On the tail of a hollow motor shaft we need a small carrier for a magnetic encoder ring and a ball bearing. The bearing steadies a 12 mm tube that runs through the shaft at a hundredth of its speed.

With z from the joint's gear seat: the shaft end is 16 mm across, has a flat on one side and stops at z 71. A brake disc's hub fills it up to z 66.5. The brake round it has a 23 mm bore up to z 72. Its screw heads reach z 74.5, on a 40 mm circle, 4.5 mm across.

The encoder ring is 34 × 26 × 2.5 mm and its top must lie at z 76.5, 1 mm under the read head. The bearing is 12 × 18 × 4.

It spins at 3,000 rpm with hardly any load, and must come off for service. Make 600 a year.

The load is tiny, so what counts is that ring and bearing run true to the shaft. Turning from 6061-T6 gives that and keeps the spinning mass low.

A 22 mm stem passes the brake's 23 mm bore with 0.5 mm to spare all round. Its 16.02 mm bore covers the last 4.5 mm of the shaft and is held by a weak retaining compound, so it can be pulled off. The flat isn't needed here, since the hub drives nothing heavier than the ring.

Above the brake a 30 mm collar gives the encoder ring a shoulder at z = 74, which puts its top at 76.5. The ring's seat is 26 mm. The collar stays inside the brake's screw heads.

The ball bearing sits within the encoder ring, in an 18.02 mm seat 4 mm deep, so the two overlap along the shaft. The wall between them is 4 mm.

The model, in build123d:

```python
"""Encoder hub. On the shaft's end, behind the brake's hub: it carries the motor's encoder ring, and the ball bearing in which the cable tube runs."""

from build123d import *

SHAFT_END_D = 16
HUB_Z, HUB_STEM_D, HUB_COLLAR_D, HUB_COLLAR_Z, HUB_SEAT_D, HUB_TOP = 66.5, 22, 30, 73, 26, 76.5
ENCODER_THICK = 2.5
STEADY_D = 18
STEADY_WIDTH = 4


def outline(points, plane=Plane.XZ):
    """A closed outline; a third number rounds that corner."""
    with BuildSketch(plane) as sketch:
        Polygon(*[p[:2] for p in points], align=None)
        for x, y, radius in (p for p in points if len(p) == 3):
            fillet(sketch.vertices().sort_by_distance((x, y, 0))[0], radius)
    return sketch.sketch


STEADY_Z = HUB_TOP - STEADY_WIDTH
MOTOR_RING_Z = HUB_TOP - ENCODER_THICK
HUB_OUTSIDE = [(HUB_SEAT_D / 2 - 0.3, HUB_TOP), (HUB_SEAT_D / 2, HUB_TOP - 0.3), (HUB_SEAT_D / 2, MOTOR_RING_Z), (HUB_COLLAR_D / 2, MOTOR_RING_Z), (HUB_COLLAR_D / 2, HUB_COLLAR_Z)]
HUB_BORE = [(STEADY_D / 2 + 0.3, HUB_TOP), (STEADY_D / 2 + 0.01, HUB_TOP - 0.3), (STEADY_D / 2 + 0.01, STEADY_Z), (SHAFT_END_D / 2 + 0.01, STEADY_Z), (SHAFT_END_D / 2 + 0.01, HUB_Z)]

with BuildPart() as part:
    revolve(outline([*HUB_OUTSIDE, (HUB_STEM_D / 2, HUB_COLLAR_Z), (HUB_STEM_D / 2, HUB_Z), *HUB_BORE[::-1]]), Axis.Z)

result = part.part
```
